- Covers the plugs on the side of a small actuator and holds the cable's moulded root. Indoors, IP40.
- Datum: centre of the plug area on the actuator's side face; heights go outwards from that face.
- Actuator: four M2 threads on a 23 square. Fitters must be able to turn the box so that the cable leaves in another direction.
- Contents: board, plugs and looped wires within 18.6 x 18.6 with corners rounded to 2.2, up to 12.7 high.
- Cable root: a neck 8.5 wide and 10.7 high, starting at the side face, with ears 11 wide and 2 thick behind it. It must come free when the box is lifted off, and hold when the cable is pulled.
- A light pipe, 2.5 across, shows at the centre of the lid.
- Neighbours: machine plate 15.5 from centre on one side, moving table 17.5 on the other, its flank flush with the actuator's side face. Screw heads may not stand out.
- 1,500 a year.

A square box on a square screw pattern can be screwed on in four directions, so the outside is 27 x 27 mm. It clears the machine plate by 2 mm and the table by 4 mm. Those 2 mm are too little for the cable and its root, so the cable can leave in three of the four directions, but not towards the machine plate. On the table's side it runs past the flank: the root is 12.5 mm thick and its middle lies 6.5 mm out from the side face, which leaves 0.25 mm. It is milled from square 6061-T6 bar in two set-ups and anodised.

The height of 15 mm is a 13 mm deep room under a 2 mm lid. The room is 23 mm across with its corners cut off. This leaves solid metal in the four corners for the M2 screws, while the walls between them are 2 mm.

One wall has a slot, 8.5 x 10.7 mm, open towards the actuator. The box drops over the cable's neck after the plugs are in, and the ears then lie behind the wall and take the pull.

The outer corners are notched 2.5 mm deep, so the 2 mm high screw heads stay below the lid. A 2.5 mm hole in the middle grips the light pipe.

The model, in FreeCAD:

```python
"""Cable box."""

import math
import FreeCAD as App
import Part
from FreeCAD import Vector

BREAK = 0.3
CLEAR = {2: 2.3, 2.5: 2.8, 3: 3.4, 4: 4.3, 5: 5.5}
BOX = 27
BOX_H = 15
BOX_R = 1
BOX_PITCH, BOX_NOTCH_R, BOX_NOTCH_DEPTH = 23, 2.2, 2.5
BOX_SCREWS = [(sx * BOX_PITCH / 2, sy * BOX_PITCH / 2) for sx in (-1, 1) for sy in (-1, 1)]
BOX_WALL, BOX_CORNER, BOX_ROOM_R = 2, 5, 2.5
LIGHT_D = 2.5
NECK_W = 8.5
NECK_H = 10.7


def block(x, y, z, base=0):
    """A box centred on the z axis that stands on the height base."""
    return Part.makeBox(x, y, z, Vector(-x / 2, -y / 2, base))


def upright(shape):
    """The edges parallel to z."""
    return [e for e in shape.Edges if abs(e.tangentAt(e.FirstParameter).z) > 0.999]


def bore(d, depth, place):
    """A hole from the place toward -z."""
    return Part.makeCylinder(d / 2, depth, Vector(*place) - Vector(0, 0, depth))


def box_room():
    """The octagonal room of the cable box; the corners stay solid for its screws."""
    far = BOX / 2 - BOX_WALL
    near = far - BOX_CORNER
    return [(far, -near), (far, near), (near, far), (-near, far), (-far, near), (-far, -near), (-near, -far), (near, -far)]


body_h = BOX_H - BOX_NOTCH_DEPTH
box = block(BOX, BOX, body_h)
box = box.makeFillet(BOX_R, upright(box))

# The lid is a cross that leaves a notch around each screw
arm = BOX_PITCH - 2 * BOX_NOTCH_R
lid = block(BOX, arm, BOX_NOTCH_DEPTH, body_h).fuse(block(arm, BOX, BOX_NOTCH_DEPTH, body_h)).removeSplitter()
lid = lid.makeFillet(BOX_NOTCH_R, [
    e for e in upright(lid)
    if max(abs(e.CenterOfMass.x), abs(e.CenterOfMass.y)) < BOX / 2 - 0.01
])
lid = lid.makeFillet(BOX_R, [
    e for e in upright(lid)
    if math.isclose(max(abs(e.CenterOfMass.x), abs(e.CenterOfMass.y)), BOX / 2, abs_tol=1e-4)
])
lid = lid.makeChamfer(BREAK, [e for e in lid.Edges if math.isclose(e.CenterOfMass.z, BOX_H, abs_tol=1e-4)])
box = box.fuse(lid).removeSplitter()

# Room for the plugs and cores, and the slot that holds the strain relief
points = [Vector(x, y, 0) for x, y in box_room()]
room = Part.Face(Part.makePolygon(points + points[:1])).extrude(Vector(0, 0, BOX_H - BOX_WALL))
room = room.makeFillet(BOX_ROOM_R, upright(room))
box = box.cut(room)
slot = block(2 * BOX_WALL, NECK_W, NECK_H).translated(Vector(BOX / 2 - BOX_WALL, 0, 0))
box = box.cut(slot)
for x, y in BOX_SCREWS:
    box = box.cut(bore(CLEAR[2], BOX_H, (x, y, BOX_H)))
box = box.cut(bore(LIGHT_D, BOX_WALL, (0, 0, BOX_H)))

result = box.removeSplitter()
Part.show(result)
```
